At each front corner of a small off-road carrier's frame, three slotted profiles meet with flush outer faces, and this part ties them together. Measured from the lower front corner of the lower rail: that rail is 30 mm high, with a 6.6 mm hole 50 mm back and a 9 mm hole 15 mm back, both 15 mm up; a 30 mm post stands on its end, with 6.6 mm holes 15 mm back, 50 and 121 mm up; a 20 mm deck rail lies lengthwise on top of the post, its open 6 mm slot 151 mm up. The load at the deck rail is 250 N down and 250 N lengthwise. A muddy tyre swings past outside, so part and screw heads have 12 mm beyond the frame's face. We need 100 a year.

The lengthwise 250 N tries to fold the post over on the rail, so I want one flat piece across all three profiles. Laser-cut 5052, 4 mm thick, does it with no tool, and leaves 8 mm of the room outside for screw heads. Every hole comes from the same cut, so the plate also places the post. It doesn't set it square: the screws' play in plate and profiles lets the post lean by up to 3.6°, so it is held to a square on the rail while they are tightened.

Over the post the plate is 30 mm wide. At the lower post hole the moment is 250 N × 101 mm = 25 N m; on about 594 mm³ of net section that is 42 MPa, even if the post gave no help. The head widens to 56 mm, so that two M5 screws 36 mm apart grip the deck rail's slot on both sides of the post's axis. The foot runs back along the lower rail to take its second hole. Inner corners have 6 mm radii and outer ones 3 mm, and tumbling takes off the sharp edges.

The model, in FreeCAD:

```python
"""Front joint plate."""

import math

import FreeCAD as App
import Part
from FreeCAD import Vector

PIVOT_Z = 285
SMALL, LARGE = 20, 30  # slotted profiles, slot 6 and slot 8
FRAME_TOP = 416
TOP_Z, LOW_Z = FRAME_TOP - SMALL / 2, PIVOT_Z - LARGE / 2
POST_X = 135
BULKHEAD_X = POST_X + LARGE / 2
PLATE_T, PLATE_HEAD, PLATE_FOOT = 4, (112, 168), 85  # joint plates: where head and foot reach along x
PLATE_TOP_SCREWS = [(122, TOP_Z), (158, TOP_Z)]
POST_BOLT_Z, RAIL_BOLT_X = (305, 376), 100
PLATE_BOLTS = [*[(POST_X, z) for z in POST_BOLT_Z], (RAIL_BOLT_X, LOW_Z)]
CLEAR = {2.5: 2.7, 3: 3.4, 4: 4.5, 5: 5.5, 6: 6.6, 8: 9, 10: 11}


def outline(corners):
    """A face from corners (u, v, radius)."""
    points = [Vector(u, v, 0) for u, v, _ in corners]
    arcs = []
    for i, (u, v, radius) in enumerate(corners):
        corner = points[i]
        back = (points[i - 1] - corner).normalize()
        ahead = (points[(i + 1) % len(points)] - corner).normalize()
        inward = (back + ahead).normalize()
        half = back.getAngle(ahead) / 2
        setback = radius / math.tan(half)
        middle = corner + inward * (radius / math.sin(half) - radius)
        arcs.append((corner + back * setback, middle, corner + ahead * setback))
    edges = []
    for i, (start, middle, end) in enumerate(arcs):
        edges.append(Part.Arc(start, middle, end).toShape())
        edges.append(Part.LineSegment(end, arcs[(i + 1) % len(arcs)][0]).toShape())
    return Part.Face(Part.Wire(edges))


def joint_plate(tail, holes):
    """Ties deck rail, post and lower rail; drawn flat, x forward from the robot's middle and y up from the ground. The lower rail's lower front corner is at x = 150, y = 255."""
    near, low, neck = POST_X - LARGE / 2, LOW_Z - LARGE / 2, FRAME_TOP - SMALL
    corners = [(PLATE_FOOT, low, 3), *tail, (PLATE_HEAD[1], FRAME_TOP, 3), (PLATE_HEAD[0], FRAME_TOP, 3),
               (PLATE_HEAD[0], neck, 3), (near, neck - 8, 6), (near, PIVOT_Z + 20, 6), (PLATE_FOOT + 15, PIVOT_Z, 6), (PLATE_FOOT, PIVOT_Z, 3)]
    plate = outline(corners).extrude(Vector(0, 0, PLATE_T))
    drills = []
    for d, places in ((5, PLATE_TOP_SCREWS), (6, PLATE_BOLTS), *holes):
        for x, y in places:
            drills.append(Part.makeCylinder(CLEAR[d] / 2, PLATE_T, Vector(x, y, 0)))
    return plate.cut(drills)


neck = FRAME_TOP - SMALL
plate = joint_plate([(BULKHEAD_X, LOW_Z - LARGE / 2, 3), (BULKHEAD_X, neck - 18, 6), (PLATE_HEAD[1], neck, 3)], [(8, [(POST_X, LOW_Z)])])

result = plate
Part.show(result)
```
